Outer half of a floating joint: it pulls a slide's end plate back, and it locks the joint's inner half on the rod.

Distances run inward from the plate's outer face, to which customers bolt flat tools, so nothing may stand proud. A recess 10 mm wide ends at 2.5 mm, with 0.5 mm corner radii. From there a 7 mm wide U-slot goes on to the inner face at 6.0 mm; the recess's round end reaches 1 mm beyond the slot's. The inner half, already on the rod and resting on that inner face, ends at 5.5 mm. The rod's M3 stud comes out to 2.0 mm.

The plate must stay free by about 0.25 mm sideways and 0.15 mm endways once everything is tight at 0.25 N m. Only the front is accessible to a tool. The pull is 26 N at 0.7 MPa, and up to 165 N when the rod is stopped at the end of the outward stroke. Dry indoor air. Annual need: 3,000.

Tightening must clamp the two joint halves on each other and not on the plate. The bush is therefore 5.35 mm long: from the inner half it reaches to 0.15 mm below the outer face, and its head stands 0.15 mm clear of the recess floor. That gap is the end float.

The neck is 6.5 mm in the 7 mm slot, for 0.25 mm of side float. The head is 8.5 mm across and 2.2 mm thick. It covers the slot's edges: even if only the round end carries, 165 N on 5.3 mm² gives 31 MPa. It clears the recess's corner radii when the joint is centred.

Since only the front can be reached, the head has a socket for a 3 mm hexagon key, 1.8 mm deep. Behind it the M3 thread engages the stud for about one diameter. The bush is turned and tapped from 303 stainless bar, the socket is broached, and the piece is passivated against rust.

The model, in CadQuery:

```python
"""Joint bush. z runs inward from its outer end, which lies 0.15 mm below the plate's outer face."""

import math

import cadquery as cq

LEAD_IN = 0.3                               # chamfer where pieces go into one another
PLATE_T = 6
RECESS_DEPTH = 2.5
STUD = 3
JOINT_D = 8.5
COLLAR_NECK, JOINT_EDGE = 0.5, 0.1                      # they leave each half one diameter of thread
NECK_D, END_FLOAT, HEAD_T = 6.5, 0.15, 2.2              # neck and float
BUSH_L = HEAD_T + PLATE_T - RECESS_DEPTH + END_FLOAT - COLLAR_NECK
SOCKET_AF, SOCKET_DEPTH = 3.05, 1.8                     # for an ISO 2936 key of 3 mm


def half_section(outline):
    """Half the section of a round piece from (diameter, z) corners, to revolve about Z."""
    return cq.Workplane("XZ").polyline([(d / 2, z) for d, z in outline]).close()


def step(d, z0, z1, first=LEAD_IN, last=LEAD_IN):
    """One diameter from z0 to z1, with a chamfer at either end; those of a hole are negative."""
    return ([(d - 2 * first, z0)] if first else []) + [(d, z0 + abs(first)), (d, z1 - abs(last))] + ([(d - 2 * last, z1)] if last else [])


BUSH_OUTLINE = step(JOINT_D, 0, HEAD_T) + step(NECK_D, HEAD_T, BUSH_L, first=0)


def bored(d, length, first=LEAD_IN, last=LEAD_IN):
    """A hole through a turned piece, from its far end back to z = 0."""
    return step(d, 0, length, -first, -last)[::-1]


socket = cq.Workplane("XY").polygon(6, SOCKET_AF / math.cos(math.pi / 6)).extrude(SOCKET_DEPTH)

bush = (
    half_section(BUSH_OUTLINE + bored(STUD, BUSH_L, last=JOINT_EDGE))
    .revolve(360, (0, 0, 0), (0, 1, 0))
    .cut(socket)
)

result = bush
```
